- Houses a motor control board under a wooden table top. The board must come out from below while the box stays up.
- Datum: middle of the closing tray's underside; the table is above.
- Board: 45 × 60 × 1.6 mm, underside at z = 6, with 2.4 mm holes 39 × 54 mm apart. The tray pushes it up from below and closes the box with a plate 2 mm thick.
- Plugs enter level with the board, up to 15 mm wide and 12.5 mm above the datum: two at the −x edge, y = ±13.8; two at the −y edge, x = ±8.75; one in the middle of the +y edge. They stay plugged in while the board is lowered.
- In the +x wall at z = 20: an M12 cable gland at y = −4 and an M8 supply jack at y = 14.
- Load: its own weight and a tug on a lead. Dry room; five a year.

Since the board drops out downward with its leads attached, the box is open below and its plug openings run down to the rim as notches. The two plugs at the −y edge are only 17.5 mm apart; separate notches would leave a 2 mm tongue that snaps off, so neighbours share one.

The outline is 50 × 65 mm, which gives the board 0.5 mm all round inside 2 mm walls. Four posts reach down from the ceiling to the board's top, each tied to its corner by a web. Long screws from below go through tray and board into them. The rim stops 0.3 mm short of the tray, so the screws clamp the board and not the walls.

Two holes in the 3 mm top take the table screws, which are driven before the board goes in. ABS is printed on this flat top, and only the two panel holes then need support.

The part in build123d (millimetres):

```python
"""Controller box. Open below, with notches that let the board down with its plugs in."""

from build123d import *

BOX_H = 33
M3_CLEAR = 3.4
BOARD_SIZE = (45, 60, 1.6)
BOARD_Z = 6
BOARD_HOLES = (39, 54)
BOX_WALL = 2
BOX_TOP = 3
BOX_L = BOARD_SIZE[0] + 1 + 2 * BOX_WALL
BOX_W = BOARD_SIZE[1] + 1 + 2 * BOX_WALL
BOX_R = 3
BOX_SCREWS = 40
TRAY_GAP = 0.3  # so that the screws clamp the board
POST_D = 5.5
PILOT = (1.8, 10)
PANEL_Z = 20
GLAND_D = 12
GLAND_Y = -4  # clear of the board's bulk capacitor
JACK_D = 8
JACK_Y = 14
NOTCH = (15.5, 13)  # width and top
FRONT_SOCKET_Y = 13.8
SIDE_SOCKET_X = 8.75
SERIAL_SOCKET = (0, BOARD_SIZE[1] / 2, -90)
UP = (Align.CENTER, Align.CENTER, Align.MIN)
SIDES = (1, -1)


def grid(spacing, x=0, z=0):
    return [(x + i * spacing[0] / 2, j * spacing[1] / 2, z) for i in SIDES for j in SIDES]


rim, ceiling, board_top = BOX_WALL + TRAY_GAP, BOX_H - BOX_TOP, BOARD_Z + BOARD_SIZE[2]
web = (BOX_L - BOARD_HOLES[0]) / 2 - BOX_WALL  # ties each post to its corner
corner = [spacing + web for spacing in BOARD_HOLES]
with BuildPart() as box:
    with BuildSketch(Plane.XY.offset(rim)):
        RectangleRounded(BOX_L, BOX_W, BOX_R)
    extrude(amount=BOX_H - rim)
    with BuildSketch():
        RectangleRounded(BOX_L - 2 * BOX_WALL, BOX_W - 2 * BOX_WALL, BOX_R - BOX_WALL)
    extrude(amount=ceiling, mode=Mode.SUBTRACT)
    with Locations(*grid(BOARD_HOLES, z=board_top)):
        Cylinder(POST_D / 2, ceiling - board_top, align=UP)
    with Locations(*grid(corner, z=board_top)):
        Box(web, web, ceiling - board_top, align=UP)
    with Locations(*grid(BOARD_HOLES, z=board_top)):
        Cylinder(PILOT[0] / 2, PILOT[1], align=UP, mode=Mode.SUBTRACT)
    # Neighbouring plugs share a notch, as a tongue between them would snap off
    for x, y, angle, spacing in ((-BOARD_SIZE[0] / 2, 0, 0, 2 * FRONT_SOCKET_Y), (0, -BOARD_SIZE[1] / 2, 90, 2 * SIDE_SOCKET_X), (*SERIAL_SOCKET, 0)):
        with Locations(Location((x, y, 0), (0, 0, angle))):
            Box(2 * BOX_WALL, NOTCH[0] + spacing, NOTCH[1], align=(Align.MAX, Align.CENTER, Align.MIN), mode=Mode.SUBTRACT)
    for y, d in ((GLAND_Y, GLAND_D), (JACK_Y, JACK_D)):
        with Locations(Location((BOX_L / 2, y, PANEL_Z), (0, 90, 0))):
            Hole(d / 2 + 0.2, BOX_WALL)
    with Locations((0, 0, BOX_H)), GridLocations(0, BOX_SCREWS, 1, 2):
        Hole(M3_CLEAR / 2, BOX_TOP)

result = box.part
```
